Inside a robot's forearm a slender shaft drives the tool's rotation from a gearbox at the elbow.

- Datum: the wrist centre; distances count back toward the elbow.
- Front: a bevel gear with a 12 mm bore and a 4 × 4 mm key, from 15 to 27 mm. Its teeth push it backward. A 0.5 mm shim separates it from a ball bearing, 12 × 32 × 10 mm, which must locate the shaft both ways.
- Middle: two sealed needle bearings for a 12 mm shaft, 14 mm long, centred at 251 and 858 mm. They sit in a tube of 15.4 mm bore.
- Rear: a gear hub, 17 mm outside, from 1072 to 1100 mm. It stays behind when the shaft is drawn out forward, and the shaft must be free to grow.
- Peak torque 11.3 N m, reversing, at up to 3780 rpm.
- 800 a year.

The needles run straight on the shaft, so it needs a hard, true surface over its whole length. Hardened shafting, cut to 1077 mm and ground centreless, gives that at 12 mm.

The rear end must plug in and slide, so it has a spline 25 mm long. Four milled grooves, 4 mm wide and 1.8 mm deep, leave an 8 mm core: 16 × 11,300 / (π × 8³) = 112 MPa. Their mouths flare to find the hub's teeth. The spline is 11.6 mm across, to pass the needle bearings, and a short cone behind it opens their seals.

In front there is an open keyseat, 2.5 mm deep and 12 mm long. A circlip groove, 11.5 mm across, lies just behind the ball bearing. The bearing is held between circlip and shim, so it locates the shaft close to the bevel, and heat growth goes to the spline.

CAD program (CadQuery, mm):

```python
"""Twist shaft. z runs forward from its rear end; the wrist centre is at z = 1092."""

import math
import cadquery as cq

FOREARM_LENGTH = 1025
PRESS = 0.02
BEARING_FIT = 0.01
BEARING_6201 = (12, 32, 10)
CIRCLIP = (11.5, 15.5, 1)  # DIN 471 for 12 mm, without its lugs
SMALL_KEY = (4, 4, 2.5, 12)  # width, height, sunk, length
SHAFT_STARTS = {"roll": -26, "bend": -44, "twist": -67}
SHAFT_D = 12
SHAFT_LEAD = 1
SPLINE_MAJOR_D = 11.6
SPLINE_GROOVE = (4, 4, 2, 25)  # four straight-sided grooves, milled as the shafts are too long for the lathe and the hob
SPLINE_SIDES, SPLINE_MOUTH = {"+X": 0, "+Y": 90, "-X": 180, "-Y": 270}, (2.5, 20)  # each groove flares over this length and at this angle, to find its tooth
MITRE_BEVEL_BACK = 27  # the hub's back end, from the apex
SHIM = (12.1, 18, 0.5)
LOCATING_BEARING = MITRE_BEVEL_BACK + SHIM[2]  # its front face, behind the wrist centre
MITRE_END = 15
TWIST_SHAFT_LENGTH = FOREARM_LENGTH - MITRE_END - SHAFT_STARTS["twist"]


def keyseat(d, key, end):
    """A shaft's keyseat, toward +x and open at that end."""
    width, height, sunk, length = key
    straight = length - width / 2
    return (
        cq.Workplane("YZ", origin=(d / 2 - sunk, 0, end))
        .slot2D(2 * straight + width - PRESS, width - PRESS, 90)
        .extrude(height)
    )


def splined_profile(major_d, groove, d, length):
    """The spline is a little smaller than the shaft, so that it passes the needles; a cone behind it opens their seals."""
    r, end = (d + BEARING_FIT) / 2, groove[3]
    return [
        (0, 0),
        (major_d / 2, 0),
        (major_d / 2, end),
        (r, end + 2 * SHAFT_LEAD),
        (r, length - SHAFT_LEAD),
        (r - SHAFT_LEAD / 4, length),
        (0, length),
    ]


def spline_mouth(d, groove):
    width, height, sunk, _ = groove
    (length, angle), half = SPLINE_MOUTH, (width - PRESS) / 2
    wide = half + (length + 1) * math.tan(math.radians(angle))
    return (
        cq.Workplane("YZ", origin=(d / 2 - sunk, 0, 0))
        .polyline([(-wide, -1), (wide, -1), (half, length), (-half, length)])
        .close()
        .extrude(height)
    )


CIRCLIP_FACE = TWIST_SHAFT_LENGTH + MITRE_END - LOCATING_BEARING - BEARING_6201[2]
CIRCLIP_GROOVE = (CIRCLIP_FACE - CIRCLIP[2] - 0.1, CIRCLIP_FACE)

profile, (start, end) = splined_profile(SPLINE_MAJOR_D, SPLINE_GROOVE, SHAFT_D, TWIST_SHAFT_LENGTH), CIRCLIP_GROOVE
groove = [(profile[-3][0], start), (CIRCLIP[0] / 2, start), (CIRCLIP[0] / 2, end), (profile[-3][0], end)]

shaft = (
    cq.Workplane("XZ")
    .polyline(profile[:-3] + groove + profile[-3:])
    .close()
    .revolve(360, (0, 0, 0), (0, 1, 0))
)

for cutter in (keyseat(SHAFT_D, SPLINE_GROOVE, 0), spline_mouth(SHAFT_D, SPLINE_GROOVE)):
    for side in SPLINE_SIDES.values():
        shaft = shaft.cut(cutter.rotate((0, 0, 0), (0, 0, 1), side))

result = shaft.cut(keyseat(SHAFT_D, SMALL_KEY, TWIST_SHAFT_LENGTH))
```
